Every outlet lid carries its rating: voltage, current and poles. The lids are flame-retardant nylon, get splashed, and are wiped and handled with gloves for years. Each has a flat round field in the middle of its front. The field is 41.8 mm across on the small outlets and 47.9 on the large one, and its edge slopes away, so nothing may hang over it. The print needs an upright area of at least 18 x 28 mm. One blank should serve both lid sizes, with only the print changing. A board has three outlets, which makes 60,000 labels a year.

Paper would not last under water and wiping, so the label is polyester film, 0.2 thick, die-cut and self-adhesive.

The smaller field decides the size. A blank of 21 x 32 has a half-diagonal of √(10.5² + 16²) = 19.1, inside the field's radius of 20.9, so it lies flat to its corners on both lids. It leaves 1.5 to 2 mm of margin round the print.

The corners are rounded to 2 mm, because a sharp corner is the first place where a glove or cloth lifts the film.

CAD program (OpenSCAD, mm):

```openscad
// Label.

$fn = 96;

LABEL_W = 21;
LABEL_H = 32;
LABEL_T = 0.2;

// Rounded rectangle on z0, extruded to z1.
module slab(w, h, r, z0, z1) {
    translate([0, 0, z0])
        linear_extrude(z1 - z0)
            offset(r)
                square([w - 2 * r, h - 2 * r], center = true);
}

slab(LABEL_W, LABEL_H, 2, 0, LABEL_T);
```
